Three planet gears link sun and ring in a 10:1 drive for a CNC rotary axis, so 1,500 are needed a year.

- Sun: 12 teeth, module 0.7, 20° pressure angle, profile shift +0.4, on the common axis.
- Ring: 108 internal teeth, fixed, cut to suit the planets.
- Planet axes: 21 mm from the common axis, 120° apart.
- Each turns on a bought drawn-cup needle bearing, 8 x 12 x 10, on a fixed pin.
- The cage's window is 11.2 long, with a 0.5 mm washer at each end.
- Load: 278 N at each of the two meshes, reversing.
- Backlash: about 0.03 mm a mesh, as the drive must position.
- Greased, in a closed chamber.

The ring and sun fix the tooth count: (108 - 12) / 2 = 48. The sun's shift of +0.4 would push the centres apart, so the planet gets -0.4 and the distance stays 21 mm. Its tips then lie on 34.4 mm. Neighbouring axes are 36.4 apart, which leaves 1.9 mm between planets.

Every tooth takes load on both flanks, once from the sun and once from the ring. I use 16MnCr5, turned, hobbed and case-hardened, for a hard flank on a tough root. Each tooth is cut 0.015 thinner; with the same from its mate, that makes the 0.03 mm.

The width is 10 mm, which with two washers leaves 0.2 mm of end play. The bore is ground to 11.98 after hardening, so the needle cup is pressed in and true to the teeth. Small chamfers at both ends lead it in.

The model, in build123d:

```python
"""Planet."""

from math import acos, cos, degrees, pi, radians, sin, tan
from build123d import *

TIGHT = 0.02
PRESSURE_ANGLE = radians(20)
MODULE = 0.7
PLANET = 48
SHIFT = 0.4
BACKLASH = 0.015
GEAR_W = 10
NEEDLE_D = 12
NEEDLE_SEAT = NEEDLE_D - TIGHT


def polar(r, angle):
    return r * cos(radians(angle)), r * sin(radians(angle))


def steps(z, *rows, bore=False, c=0.5, sharp=None):
    """Half outline (r, z) of a stepped shaft or bore from z on; rows are (diameter, end). Outer corners are chamfered by c, but for one diameter."""
    way, points = (-1 if bore else 1), []
    for k, (d, end) in enumerate(rows):
        before, after = (rows[j][0] if 0 <= j < len(rows) else d - 9 * way for j in (k - 1, k + 1))
        points += [(d / 2 - way * c, z), (d / 2, z + c)] if way * (d - before) > 2 * c and d != sharp else [(d / 2, z)]
        points += [(d / 2, end - c), (d / 2 - way * c, end)] if way * (d - after) > 2 * c and d != sharp else [(d / 2, end)]
        z = end
    return points


def section(outside, inside=None):
    """The face to revolve about z, between an outside and a bore."""
    inside = inside or [(0, z) for r, z in (outside[0], outside[-1]) if r]
    with BuildSketch(Plane.XZ) as half:
        Polygon(*outside, *inside[::-1], align=None)
    return half.sketch


def flank(module, teeth, shift, thinner, low, high, angle=PRESSURE_ANGLE):
    """Points (radius, half the tooth's angle) up an involute flank."""
    base = module * teeth / 2 * cos(angle)
    at_base = (pi / 2 + 2 * shift * tan(angle) - thinner / module) / teeth + tan(angle) - angle
    radii = [max(low, base) + (high - max(low, base)) * (k / 4) ** 1.5 for k in range(5)]
    return [(r, degrees(at_base - tan(acos(base / r)) + acos(base / r))) for r in radii]


def between_flanks(points, low, root=0):
    """The face between a flank (radius, angle) and its mirror image, down to the radius low, where root rounds its corners."""
    side = [polar(*p) for p in points]
    x, y = polar(low, points[0][1])
    with BuildSketch() as face:
        with BuildLine():
            Spline(*side)
            Spline(*[(u, -v) for u, v in side])
            ThreePointArc(side[-1], (points[-1][0], 0), (side[-1][0], -side[-1][1]))
            Polyline(*([side[0], (x, y), (x, -y)] if low < points[0][0] else [side[0]]), (side[0][0], -side[0][1]))
        make_face()
        if root:
            fillet(face.vertices().sort_by(Axis.X)[:2], root)
    return face.sketch


def tooth_gap(module, teeth, shift, thinner, dedendum=1.25, angle=PRESSURE_ANGLE, root=0):
    low, high = (module * (teeth / 2 + shift + k) for k in (-dedendum, 1.15))
    return between_flanks([(r, 180 / teeth - a) for r, a in flank(module, teeth, shift, thinner, low, high, angle)], low, root)


PLANET_OUTSIDE = steps(0, (MODULE * (PLANET + 2 - 2 * SHIFT), GEAR_W), c=0.3)
PLANET_INSIDE = steps(0, (NEEDLE_SEAT, GEAR_W), bore=True, c=0.3)

with BuildPart() as planet:
    revolve(section(PLANET_OUTSIDE, PLANET_INSIDE), Axis.Z)
    with BuildSketch(), PolarLocations(0, PLANET, 180 / PLANET):
        add(tooth_gap(MODULE, PLANET, -SHIFT, BACKLASH))
    extrude(amount=GEAR_W, mode=Mode.SUBTRACT)

result = planet.part
```
